Each corner of a bench frame needs a seat for the screw that holds down its aluminium top. Two coated steel tube rails meet there at a right angle, with their upper faces level under the top and 4 mm radii on their edges; an M8 × 20 cap screw comes up from below, 30 mm from the inner face of each rail, into a thread 13 mm deep in the top, and it also has to earth the top to the frame. A lift inside the bench pushes the top up with 1.4 kN, of which the most heavily loaded corner holds about 480 N, and 400 of these seats are needed a year.

A flat plate in the corner does this, welded to both rails: 60 × 60 × 10 mm, laser-cut from S235 like the frame's own steel. The hole is in the middle, so the plate fits any corner either way up.

The thickness follows from the screw. Through 10 mm, an M8 × 20 reaches 10 mm into the top. Through 6 mm it would reach 14 mm and run out of thread before its head was tight. The upper 4 mm of the plate's edge faces the rails' radius, which leaves 6 mm against flat wall.

Even if one welded edge took all the load, 480 N × 30 mm / 1000 mm³ would be 14 N/mm². The hole is 10 mm wide, so the screw can shift 1 mm each way to suit a welded frame. The screw's seat is masked when the frame is coated, because paint would break the earth path.

The part in CadQuery (millimetres):

```python
"""Bench lug."""

import cadquery as cq

LUG = 60
BENCH_LUG_T = 10

result = (
    cq.Workplane("XY")
    .rect(LUG, LUG)
    .extrude(BENCH_LUG_T)
    .edges("|Z")
    .fillet(4)
    .faces(">Z")
    .workplane()
    .hole(10)
)
```
